The rear of each wrist joint on a kiosk robot needs a removable cover, 900 a year. Technicians take it off to reach plugs; staff wipe it nightly, and melted ice drips on it.

Datum is the housing's end face. A round recess, 77.6 mm across and 4.6 mm deep, has three M2 threads in its floor at radius 35.3 mm, 120° apart. A foam gasket lies on that floor, 1.5 mm thick when free, with a 3.8 mm hole round each thread. It seals at 1.0 mm and must not be crushed further, however hard the screws are turned.

A soft trim ring hides the screws. Its eye measures 63.8 mm and ends 5 mm above the face; it has to snap onto the cover and stay there without glue.

Inside, plugs and looped wires rise up to 4 mm above the face, within 28 mm of the axis. Expect knocks from elbows and cone boxes.

It takes knocks and cleaning, and needs a snap edge, so I mould it in polycarbonate with an even 1.6 mm wall. Turning it from bar would waste most of the stock.

The shape is a shallow hat. The brim, 77.2 mm across, drops into the recess. The crown is 65 mm across and rises 7 mm above the face, which leaves 5.4 mm inside for wires that need 4.

Three stainless sleeves stand out exactly 1 mm under the brim. When the screws are tight the sleeves meet the floor, and the gasket stays at 1.0 mm.

Moulded bosses would not hold it there however hard the screws are turned. A steel M2 screw at its full 0.35 N m pulls about 875 N. On a boss of 7.5 mm² that is 116 MPa, and polycarbonate yields at about 80 MPa, stainless steel at about 200. So each sleeve has the boss's section, 3.8 mm outside and 2.2 mm inside. It is 2.6 mm long and sits in a 3.9 mm hole, with a flange 5 mm across and 0.5 mm thick sunk flush in the top of the brim. Metal carries the screw, and the brim only holds down the foam. The model below is the moulding alone, with the holes and recesses; the sleeves are turned separately, 2700 a year. Each sleeve is glued in with epoxy, so that it can't drop among the plugs when the cover comes off, and a knock can't slide the brim down it onto the foam. Some 13 mm² of glue at 5 MPa holds about 65 N at each sleeve.

The crown's side leans in to 64.2 mm, then steps out again in a 0.4 mm bead. The trim ring's 63.8 mm eye snaps under it and hugs the side by 0.2 mm. The lean doubles as draft, but the bead is an undercut. The mould must either open round it or let the crown spring free, which I would settle with the toolmaker.

The part in build123d (millimetres):

```python
"""Small cap."""

import math
from types import SimpleNamespace
from build123d import *

SEAM = 2.5  # gap between two shells, shut by a rubber ring
SPIGOT_PLAY = 0.1  # on the diameter of a spigot in its socket
BULKHEAD = 6
LONG_PILLAR = 18
BOARD_T = 1.6
RING_H = 4.9
RING_GAP = 1.4
HUB_LIP, HUB_SOCKET = 1, 4.5  # the motor's hub sits on the shaft's end by a lip, the output's on the tube's end by the floor of its socket
LEG_H = 23.5
DECK_T = 2.5
DECK_GAP = 3.5
KERB_W = 1.3
TUBE_BEARING_H, TUBE_BEARING_W = 3, 4  # section of the bearings 6701 and 6702
GUARD_PLUG = 4.5
GUARD_COLLAR = 1
LINER_T = 0.3
LINER_PLAY = 0.1
CAP_WALL, CAP_SUNK, CAP_BEAD = 1.6, 4.6, 0.4
CAP_GASKET_SET = 1
CAP_SLEEVE, CAP_SLEEVE_PLAY = 3.8, 0.1  # glued stainless sleeves that stop the screws: their diameter, and the room round them for glue
CAP_FLANGE, CAP_FLANGE_T = 5, 0.5  # a sleeve's flange, sunk flush in the brim: diameter and thickness
CAP_SCREWS = (0, 120, 240)


def joint_size(**sizes):
    """One size of joint, with the levels of its stack worked out from the output to the cap."""
    j = SimpleNamespace(**sizes)
    j.r = j.d / 2
    j.blend = j.neck - j.band  # where the neck's blend ends and its socket's floor lies
    j.spigot_r = (j.socket - SPIGOT_PLAY) / 2
    j.spigot_l = SEAM + j.band
    j.tube_z = -j.spigot_l - j.boss + 2
    j.front_z = j.spline_z - 0.3 - j.bearing_w
    j.cam_top = j.spline_z + j.spline_w + 2
    j.seat = j.spline_z + j.gear_l
    j.stack_z = j.seat + BULKHEAD + 1 + j.coil
    j.plate_z = j.stack_z + j.stack + j.coil + 1
    j.pad_z = j.plate_z + 3
    j.brake_z = j.pad_z + j.web
    j.rear_z = j.brake_z - j.bearing_w
    j.reader_z = j.brake_z + LONG_PILLAR
    j.motor_code_z = j.reader_z - RING_GAP
    j.shaft_top = j.motor_code_z - HUB_LIP
    j.code_z = j.reader_z + BOARD_T + RING_GAP
    j.deck_z = j.brake_z + LEG_H + DECK_T
    j.drive_z = j.deck_z + DECK_GAP
    j.steady_z, j.steady_d = j.code_z + RING_H + 1.3, j.tube + 2 * TUBE_BEARING_H  # the cable tube's bearing
    j.guard_z = j.steady_z + TUBE_BEARING_W
    j.tube_top = j.code_z + HUB_SOCKET
    j.cable_r = (j.tube - 2 - LINER_PLAY) / 2 - LINER_T
    j.prong_z = j.guard_z + GUARD_PLUG + GUARD_COLLAR
    j.kerb_r, j.hub_r = j.brake_d / 2 + KERB_W, j.steady_d / 2 + 1.5
    j.cap_screw_r, j.lip_r, j.recess_r = (j.cap / 2 + more for more in (2.8, 3.5, 6.3))
    return j


LARGE = joint_size(
    name="Large", d=108, neck_z=57, neck=67, face=119, edge=1.5, ring=104, cap=87, rise=6.5,
    band=11, socket=96, screws=10, screw=4, screw_l=10, screw_z=5.1, boss=6, tube=15, shaft_bore=16, shaft_holes=8, link_bore=84, relief=1, clip=4, clip_at=72,
    gear=20, gear_d=90, gear_l=29, gear_grip=20.5, gear_pcd=84, gear_screws=12, race=73, teeth_d=52,
    spline_z=-1.5, spline_d=70, spline_w=7.5, out_pcd=62, out_screws=16, out_screw_l=16,
    cam_bore=21, cam_pcd=27.5, cam_screw=3, cam_screw_l=10, journal=20, bearing_d=32, bearing_w=7, spring_h=1.6, spring_free=3.3, spring_w=3.4, spring_t=0.4, land=35,
    stator=70, stator_bore=51, stack=14, coil=5, rim=2, rotor_bore=40, web=5, brake_d=58,
    post_r=39.5, plate_r=43.5, flat_x=38, flat_y=35.7, way_r=10.5, leg_y=12, bridge_y=22, code_d=56, pole_pairs=64, phases="UVW",
    leg_sunk=5,  # counterbores that keep the heads of the board carrier's screws below its deck
    ratio=120, rated=64, peak=113, amps=6.8, preload=90,  # the gear's limits for lasting and repeated load; the peak takes 12 A
)
SMALL = joint_size(
    name="Small", d=84, neck_z=49, neck=53, face=99, edge=2, ring=79, cap=65, rise=7,
    band=9, socket=74, screws=8, screw=3, screw_l=8, screw_z=4.5, boss=3.5, tube=12, shaft_bore=12.6, shaft_holes=0, link_bore=64, relief=2, clip=3, clip_at=90,
    gear=14, gear_d=70, gear_l=23.5, gear_grip=15.5, gear_pcd=64, gear_screws=8, race=53, teeth_d=36,
    spline_z=0, spline_d=50, spline_w=6, out_pcd=44, out_screws=8, out_screw_l=16,
    cam_bore=16, cam_pcd=20, cam_screw=2, cam_screw_l=8, journal=15, bearing_d=24, bearing_w=5, spring_h=1.2, spring_free=2.3, spring_w=2.4, spring_t=0.35, land=25,
    stator=50, stator_bore=35, stack=8, coil=4, rim=1.6, rotor_bore=26, web=3.5, brake_d=44,
    post_r=29, plate_r=33, flat_x=28, flat_y=26.3, way_r=8.5, leg_y=10, bridge_y=15, code_d=30, pole_pairs=32, phases="WVU",
    leg_sunk=4.5,  # the carrier's screws end flush with the bearing plate, clear of the cast motor sleeve
    ratio=100, rated=7.8, peak=28, amps=1.4, preload=65,  # the gear's ratings; the peak takes 5 A
)

def section(outer, inner=()):
    """The half section of a round piece. Both lists run upward in (r, z); a third number is the radius of an arc to that point, clockwise if positive."""
    with BuildSketch(Plane.XZ) as half:
        with BuildLine():
            for side in (outer, inner):
                for a, b in zip(side, side[1:]):
                    RadiusArc(a[:2], b[:2], b[2]) if len(b) > 2 else Line(a[:2], b[:2])
            if inner:
                Line(outer[0][:2], inner[0][:2])
            Line(outer[-1][:2], (inner[-1] if inner else outer[0])[:2])
        make_face()
    return half.sketch


def polar(r, angle, z=0.0):
    return r * math.cos(math.radians(angle)), r * math.sin(math.radians(angle)), z


def circle_of(r, angles, z=0.0):
    return [polar(r, a, z) for a in angles]


def cap_profile(j):
    """A shallow hat. The trim ring snaps under the bead round its crown."""
    r, brim, neck, low = j.cap / 2, j.recess_r - 0.2, j.rise - 2, CAP_GASKET_SET - CAP_SUNK
    outer = [(brim, low), (brim - 0.05, low + CAP_WALL), (r, low + CAP_WALL), (r - CAP_BEAD, neck), (r, neck + 0.4), (r - 1.6, j.rise, -1.7), (0, j.rise)]
    inner = [(r - CAP_WALL + 0.1, low), (r - CAP_WALL - CAP_BEAD, j.rise - CAP_WALL - 0.8), (r - CAP_WALL - CAP_BEAD - 0.8, j.rise - CAP_WALL, -0.9), (0, j.rise - CAP_WALL)]
    return outer, inner


LARGE.sockets = {"J1": (31, 1), "J2": (31, 13), "J6": (10, -24), "J7": (31, -13), "J8": (19.5, 12)}
SMALL.sockets = {"J1": (22, 0), "J2": (22, 8.5), "J6": (6.5, -21), "J7": (23, -9), "J8": (13.5, -13)}
LARGE.tie_at, SMALL.tie_at = (6, -0.5, 5.5), (5.2, -1, 8)  # the bundle, from the foot of its tie post
LARGE.tails = {"J1": 43, "J2": 27, "J6": 40, "J7": 64, "J8": 33}  # from each plug to its tie
SMALL.tails = {"J1": 33, "J2": 22, "J6": 34, "J7": 51, "J8": 32}
j = SMALL

with BuildPart() as lid:
    revolve(section(*cap_profile(j)), Axis.Z)
    with Locations(*circle_of(j.cap_screw_r, CAP_SCREWS, CAP_GASKET_SET - CAP_SUNK + CAP_WALL)):  # for the sleeves, from the top of the brim
        CounterBoreHole((CAP_SLEEVE + CAP_SLEEVE_PLAY) / 2, (CAP_FLANGE + CAP_SLEEVE_PLAY) / 2, CAP_FLANGE_T)

result = lid.part
```
